Five leads leave a small electronics case through one open end, and the gap round them must be closed against dust and splashes. The opening is 4.3 mm high, 36.5 mm wide at its floor and 37 mm at the rim, where a lid with a soft gasket closes it. Lead centres are 2.5 mm above the floor. From the centre line they lie at -16 mm (1.4 mm diameter), -9.6 mm (1.2 mm), -3.2 mm (a pair, 1.6 mm across), 5 mm (1.8 mm) and 14.7 mm (2 mm). Each already has its plug fitted, and service staff must be able to unplug one without disturbing the others. Expect 3,000 a year.

The plugs are larger than the leads, so threading them through closed holes is out. Each hole therefore has a slit up to the top edge: the lead is plugged in first, then pushed down its slit, and lifts out the same way. The lid's gasket presses on the top, but closes the slits only there. A slit 0.4 mm wide would leave a window of that width and about 1 mm high through the strip, which would let in dust and water. The slits are therefore plain cuts with no width, whose faces the foam holds together. The model draws them 0.01 mm wide, only so that the solid shows them.

Closed-cell foam seals against a lead without clamping it hard and does not soak up water. The holes have the leads' own diameters, so little gap remains round them. The pair is two 0.8 mm wires side by side, which would fill only half of a round 1.6 mm hole and leave 1 mm² open. It therefore has two holes of 0.8 mm, 3 mm apart, each with its own slit. To reach them, each wire swings out by 1.1 mm between plug and strip, and back again outside, so the leads' designer is asked to leave the two loose from each other on both sides of the strip. The strip is 37 mm wide and 4.3 mm high. It fits the opening at the rim and is squeezed by about 0.5 mm at the floor, which closes the sides.

It is 2 mm thick, and glue holds it in the case when the lid is off. The whole outline, holes and slits are flat, so steel-rule dies can cut it from sheet. As a plain cut, each slit takes a single rule, whereas two rules, about 0.7 mm thick, can't stand 0.4 mm apart. It takes two strokes. The 2 mm hole ends 0.8 mm below the top edge, too close for a punch beside the outline's rule, so the first stroke punches the holes and the second cuts slits and outline.

The model, in CadQuery:

```python
"""Upper comb. Each lead is pushed down its slit after it is plugged in, and lifts out again; the foam holds the slits shut, and the lid's gasket covers their tops."""

import cadquery as cq

BOARD_PLUGS = {  # ways, place across, end of the board, diameter of the lead
    "cell": (3, 5, 1, 1.8), "angle": (5, 14.7, 1, 2), "charge": (2, -16, 1, 1.4), "shaker": (2, -3.2, 1, 1.6), "bending": (6, 5, -1, 2.2),
    "straightening": (6, -5, -1, 2.2), "toe load": (4, 14.5, -1, 1.4), "heel load": (4, -14.5, -1, 1.4), "oil": (3, -9.6, 1, 1.2)}
CASE_RIM = 4.3
EXIT_W, EXIT_Z, COMB_T = 37, 2.5, 2  # one exit for each row of leads, shut by a foam comb
COMB_SLIT = 0.01  # stands for a plain cut with no width: a single rule on the die
PAIR_APART = 3  # the shaker's lead is two wires, each with its own hole and slit
end = 1

comb = cq.Workplane("XY").box(EXIT_W, CASE_RIM, COMB_T, centered=(True, False, False))
for name, (_, x, row, d) in BOARD_PLUGS.items():
    if row == end:
        places, d = ([x - PAIR_APART / 2, x + PAIR_APART / 2], d / 2) if name == "shaker" else ([x], d)
        leads = cq.Workplane("XY").pushPoints([(place, EXIT_Z) for place in places])
        comb = comb.cut(leads.circle(d / 2).extrude(COMB_T))
        comb = comb.cut(leads.box(COMB_SLIT, CASE_RIM, COMB_T, centered=(True, False, False), combine=False))

result = comb
```
